- A bought electric gripper on a robot arm needs fingers for flat-sided parts. Two identical ones face each other.
- Datum: the gripper's middle plane and the top face of its jaws, with the jaws open.
- Each jaw's top runs from 21 to 47 mm from the middle and is 48 mm wide.
- Each has four M4 threads, 25 and 42 mm from the middle and 19.7 mm to either side, and a 6 mm pin standing 4 mm high at 40 mm.
- Each jaw travels 20 mm inward and pushes with 500 N.
- Parts are 5 to 35 mm thick and lie up to 140 mm beyond the jaws.
- The hand's weight counts against the arm's payload.
- Dry indoor use, 600 fingers a year.

Weight counts at the end of an arm, so the finger is aluminium 6061-T6, milled from a block.

A prong 155 mm long rises from the foot's inner end, its gripping face flush with the jaw. The opening then runs from 42 down to 2 mm. The prong is 30 mm wide and 12 thick. With 500 N at the very tip, its root sees 500 × 141 / (30 × 12² / 6) = 98 MPa, well under this alloy's yield. It bends about 1.6 mm, and so does its twin: on a 5 mm part at the very tip the jaws reach their 2 mm stop just short of full force. At 140 mm, where the farthest parts lie, each finger bends 500 × 126³ / (3 × 69000 × 4320) = 1.1 mm. The jaws then close to 2.8 mm, which the gripper's stroke allows.

The same force tips the foot about its outer edge. The two inner screws resist most, with about 1.7 kN each. They stand beside the prong, whose 30 mm width leaves 1.2 mm to their heads. The foot is 26 x 48 mm like the jaw, and 14 mm thick. A reamed hole 5 mm deep fits over the pin. The tip's outer edge is bevelled 3 mm.

The model, in CadQuery:

```python
"""Parallel finger."""

import math
import cadquery as cq

FOOT, PRONG, WIDE, LONG, INNER = (26, 48, 14), 12, 30, 155, 21
SCREWS, PINS = [(25, 19.7), (42, 19.7)], [(40, 0)]
FINGER_ROOT, FLANK_ROOT, FINGER_BEVEL, FINGER_PIN = 2, 1, 3, (6, 4)
CLEARANCE = 4.5  # M4
POINT, SPARE = 140, 0.8  # drill point angle; what is drilled past a reamer's end


def both_sides(spots):
    """The spots and their mirror images across the x axis."""
    return [(x, side * y) for x, y in spots for side in (1, -1) if side > 0 or abs(y) > 0.01]


def finger_outline():
    """A finger from the side: a foot on the jaw, and a prong along its inner end."""
    x0, x1, x2 = INNER, INNER + PRONG, INNER + FOOT[0]
    return (
        cq.Workplane("XZ")
        .polyline([(x0, 0), (x2, 0), (x2, FOOT[2]), (x1, FOOT[2]),
                   (x1, LONG - FINGER_BEVEL), (x1 - FINGER_BEVEL, LONG), (x0, LONG)])
        .close()
        .extrude(FOOT[1] / 2, both=True)
        .edges(cq.selectors.BoxSelector((x1 - 1, -1, FOOT[2] - 1), (x1 + 1, 1, FOOT[2] + 1)))
        .fillet(FINGER_ROOT)
    )


def finger_front():
    """A finger whose foot is wider than its prong, seen from its gripping face."""
    half = [(FOOT[1] / 2, 0), (FOOT[1] / 2, FOOT[2]), (WIDE / 2, FOOT[2]), (WIDE / 2, LONG)]
    return (
        cq.Workplane("YZ", origin=(INNER, 0, 0))
        .polyline(half + [(-y, z) for y, z in half[::-1]])
        .close()
        .extrude(FOOT[0])
        .edges("|X")
        .edges(cq.selectors.BoxSelector((INNER, -WIDE / 2 - 1, FOOT[2] - 1),
                                        (INNER + FOOT[0], WIDE / 2 + 1, FOOT[2] + 1)))
        .fillet(FLANK_ROOT)
    )


# finger screws
screws = cq.Workplane("XY").pushPoints(both_sides(SCREWS)).circle(CLEARANCE / 2).extrude(FOOT[2])

# centring pin
reamed = FINGER_PIN[1] + 1
drilled = reamed + SPARE
r, drill_r = FINGER_PIN[0] / 2, (FINGER_PIN[0] - 0.2) / 2
tip = drilled + drill_r / math.tan(math.radians(POINT / 2))
pin = (
    cq.Workplane("XZ", origin=(*PINS[0], 0))
    .polyline([(0, 0), (r, 0), (r, reamed), (drill_r, reamed), (drill_r, drilled), (0, tip)])
    .close()
    .revolve(360, (0, 0), (0, 1))
)

result = finger_outline().intersect(finger_front()).cut(screws).cut(pin)
```
